The rotor of a two-pole, 24 V brushed motor needs its iron core. The motor drives an outdoor electric push rod and must give 0.3 N m on 7.8 A at 4,400 rpm, for a fifth of the time.

Two ferrite magnets surround the core. They form a 54 mm bore, are 80 mm long and cover 130° each. Expect about 0.32 T in the air gap. The core is centred on the magnets' length and pressed onto a 14.00 mm shaft seat, which extends 71 mm one way from that centre and 53 mm the other. The coil heads take 10 mm beyond the core at each end.

A flyer winds 12 coils of 8 turns in 0.67 mm enamelled wire, two coil sides to a slot, for a 12-bar commutator with two current paths. The wire must not chafe through to the iron. The motor's inside is dry, with brush dust, and starts from −30 to +70 °C. Volume is 20,000 motors a year.

The field in the core reverses 147 times a second at 4,400 rpm, and solid iron would heat up with eddy currents. I stack about 108 stampings of 0.65 mm M800-65A, interlocked in the die.

Length follows from torque. About 139 of the 192 conductors lie under the magnets, with 3.9 A in each: 0.32 T x 0.070 m x 139 x 3.9 A x 0.0263 m = 0.32 N m. So 70 mm is just enough.

The outside is 52.6 mm, for a 0.7 mm air gap. Twelve slots match the coils and the commutator. The teeth are 4 mm wide and each gathers the flux of a 13.8 mm pitch, with the magnets' overhang: 0.32 x 13.8 / 4 x 80 / 70 = 1.3 T, short of saturation.

The slot mouths are 2.2 mm wide. After 0.15 mm of epoxy on each side, 1.9 mm remains for the 0.67 mm wire. That epoxy protects the enamel along the slots, and their 1 mm radii help it to coat the inside corners evenly. At the slots' ends epoxy alone would fall short: the coils are pulled tight round square stamped edges, where it thins to well under 0.15 mm and the wire could chafe through to the iron. So each end has a 1 mm glass-epoxy disc of the stampings' outline, stacked on before the coating, and the wire bends round that. The core is 72 mm long over its discs. Each takes 1 mm of the coil heads' 10 mm, so I ask the winding's designer to keep the heads within 9 mm. That is enough: even all 96 turns side by side take 43 mm² of the 9 x 17 mm beside the shaft. The 13.96 mm bore gives a 0.04 mm press on the shaft.

The part in CadQuery (millimetres):

```python
"""Armature core with its end discs. z runs from one end face of the iron; the middle of the magnets' length is at z = 35."""

import math

import cadquery as cq

CORE_L = 70
END_T = 1  # glass-epoxy disc at each end, of the stampings' outline: keeps the wire off their edges
STACK_L = CORE_L + 2 * END_T
CORE_D = 52.6
SLOTS = 12
SLOT_ROOT, SLOT_TOP, TOOTH_W, SLOT_MOUTH = 18, 24.3, 4, 2.2
SHAFT_D = 14


def armature_slot():
    def corner(radius):
        angle = math.pi / SLOTS - math.asin(TOOTH_W / 2 / radius)
        return radius * math.cos(angle), radius * math.sin(angle)

    root_x, root_y = corner(SLOT_ROOT)
    top_x, top_y = corner(SLOT_TOP)
    slot = (
        cq.Workplane("XY", origin=(0, 0, -END_T))
        .moveTo(root_x, -root_y)
        .threePointArc((SLOT_ROOT, 0), (root_x, root_y))
        .lineTo(top_x, top_y)
        .threePointArc((SLOT_TOP, 0), (top_x, -top_y))
        .close()
        .extrude(STACK_L)
        .edges("|Z")
        .fillet(1)
    )
    mouth = cq.Workplane("XY", origin=(0, 0, -END_T)).center(CORE_D / 2, 0).rect(6, SLOT_MOUTH).extrude(STACK_L)
    return slot.union(mouth)


result = (
    cq.Workplane("XY", origin=(0, 0, -END_T))
    .circle(CORE_D / 2)
    .circle(SHAFT_D / 2 - 0.02)
    .extrude(STACK_L)
)

slot = armature_slot()
for i in range(SLOTS):
    result = result.cut(slot.rotate((0, 0, 0), (0, 0, 1), i * 360 / SLOTS))
```
